This part encloses the travelling nut of an electric linear actuator, guides it and carries the front cap. Thrust does not pass through it. Sizes are from the screw's axis and the rear joint face.

- Guide a ring of 40.05 mm diameter, side load about 400 N.
- Keep a sliding block on the nut from turning, against 9 N m moving and 13 N m at rest. The block's front comes 325.3 mm from the rear face at worst.
- Housing (rear) and cap (front): M5 screws at ±23 mm across, ±18.2 mm up. The housing has two 4 mm dowels at ±24.5 mm, level with the axis, which stand 6.2 mm in.
- The cap's 40.08 mm bush enters the front by 1.5 mm.
- Hold two 4 x 14 mm sensors, which are glued in, 24 mm above the axis, ±4.5 mm across, and keep their sleeved rearward leads off the block.
- Take customers' 4 mm round switches outside.
- The housing covers the rear 130 mm or so from above. There it leaves at least 24.9 mm over the axis, and 29.4 mm within 14 mm of the middle.
- Outdoor use; 30,000 a year.

Nearly everything asked for runs the whole length, so I extrude it in 6063-T6 and let the die form it. The body is 57 x 49 mm with 2.5 mm walls at the sides and bottom, and a 27.5 mm ridge rises to 29 mm above the axis.

Four 6 mm rails lie on a 40.3 mm circle, which gives the ring 0.25 mm of play. Ordinary extrusion tolerance at this size, about ±0.3 mm, could take all of it, so the order must hold this circle to ±0.15 mm after anodising; the cap's bush then still has 0.07 mm. The corners hold open screw ports of 4.2 mm, tapped M5 for 18 mm at both ends. The block keys round these ports and rails, so they also take the torque.

Two 4.2 mm ducts in the ridge hold the sensors. Their slits are only 1.5 mm wide, so that the leads stay off the block. Outside, a 4.2 mm groove on each side of the ridge has a mouth of about 3.5 mm, which keeps a 4 mm switch in. A switch there reaches 27 mm above the axis, so at the rear, where the housing leaves only 24.9 mm beside the ridge, it doesn't fit and can't report the rod fully in.

At 327 mm long, the tube leaves about 0.2 mm between block and bush at worst. Sawing, milling to length, tapping and reaming the dowel holes remain, then black anodising.

The part in build123d (millimetres):

```python
"""Cover tube."""

import math
from build123d import *

TUBE_L, TUBE_W, TUBE_H, TUBE_R, TUBE_WALL = 327, 57, 49, 3, 2.5
RIDGE_W, RIDGE_Z, CEILING_Z = 27.5, 29, 20.5
SLOT_D, SLOT_Y, SLOT_Z = 4.2, 14, 25  # for 4 mm clip-in cylinder switches
PORT_Y, PORT_Z, PORT_D, PORT_R, M5_DEPTH = 23, 18.2, 4.2, 4.6, 18
PORTS = [(y, z) for y in (-PORT_Y, PORT_Y) for z in (-PORT_Z, PORT_Z)]
RAIL_D, RAIL_W = 40.3, 6  # four rails, on which the guide ring runs
TUBE_DOWEL_Y, TUBE_DOWEL_D, TUBE_DOWEL_L, TUBE_DOWEL_PLAY = 24.5, 4, 16, 0.06  # they line up housing and tube
TUBE_DOWELS = [(-TUBE_DOWEL_Y, 0), (TUBE_DOWEL_Y, 0)]
REED_D = 4
REED_Y = 4.5
REED_Z = 24
REED_SLIT = 1.5


def bore(x0, x1, y, z, d):
    return Solid.make_cylinder(d / 2, abs(x1 - x0), Plane((x0, y, z), z_dir=(x1 - x0, 0, 0)))


def tube_inside(play=0):
    with BuildSketch() as inside:
        with Locations((0, CEILING_Z - play)):
            Rectangle(TUBE_W - 2 * (TUBE_WALL + play), CEILING_Z + TUBE_H / 2 - TUBE_WALL - 2 * play, align=(Align.CENTER, Align.MAX))
        with GridLocations(2 * PORT_Y + 6, 2 * PORT_Z + 6, 2, 2):  # the corners hold the screw ports
            RectangleRounded(2 * (PORT_R + play) + 6, 2 * (PORT_R + play) + 6, PORT_R + play, mode=Mode.SUBTRACT)
        fillet([v for v in inside.vertices() if abs(v.X) > PORT_Y + 0.1 or abs(v.Y) > PORT_Z + 0.1], 1)
        with BuildSketch(mode=Mode.SUBTRACT):  # rails
            with PolarLocations(0, 2, angular_range=180):
                Rectangle(TUBE_W, RAIL_W + 2 * play)
            Circle(RAIL_D / 2 - play, mode=Mode.SUBTRACT)
    return inside.sketch


def tube_outside(slots=True):
    with BuildSketch() as outside:
        RectangleRounded(TUBE_W, TUBE_H, TUBE_R)
        RectangleRounded(RIDGE_W, RIDGE_Z, 0.8, align=(Align.CENTER, Align.MIN))
        if slots:
            with Locations((-SLOT_Y, SLOT_Z), (SLOT_Y, SLOT_Z)):
                Circle(SLOT_D / 2, mode=Mode.SUBTRACT)
    return outside.sketch


def tube_section():
    with BuildSketch() as section:
        add(tube_outside())
        add(tube_inside(), mode=Mode.SUBTRACT)
        for y, z in PORTS:  # screw ports, open towards the axis
            with Locations(Location((y, z), math.degrees(math.atan2(-z, -y)))):
                Circle(PORT_D / 2, mode=Mode.SUBTRACT)
                Polygon((0, 0), (6, -3.2), (6, 3.2), align=None, mode=Mode.SUBTRACT)
        with Locations((-REED_Y, REED_Z), (REED_Y, REED_Z)):  # ducts that hold the end sensors and keep their leads off the nut's guide
            Circle(REED_D / 2 + 0.1, mode=Mode.SUBTRACT)
            Rectangle(REED_SLIT, 5, align=(Align.CENTER, Align.MAX), mode=Mode.SUBTRACT)
    return section.sketch


with BuildPart() as tube:
    with BuildSketch(Plane.YZ):
        add(tube_section())
    extrude(amount=-TUBE_L)
    add([bore(x, x + M5_DEPTH, y, z, 5) for y, z in PORTS for x in (-TUBE_L, -M5_DEPTH)], mode=Mode.SUBTRACT)
    add([bore(0, -TUBE_DOWEL_L / 2, y, z, TUBE_DOWEL_D + TUBE_DOWEL_PLAY) for y, z in TUBE_DOWELS], mode=Mode.SUBTRACT)

result = tube.part
```
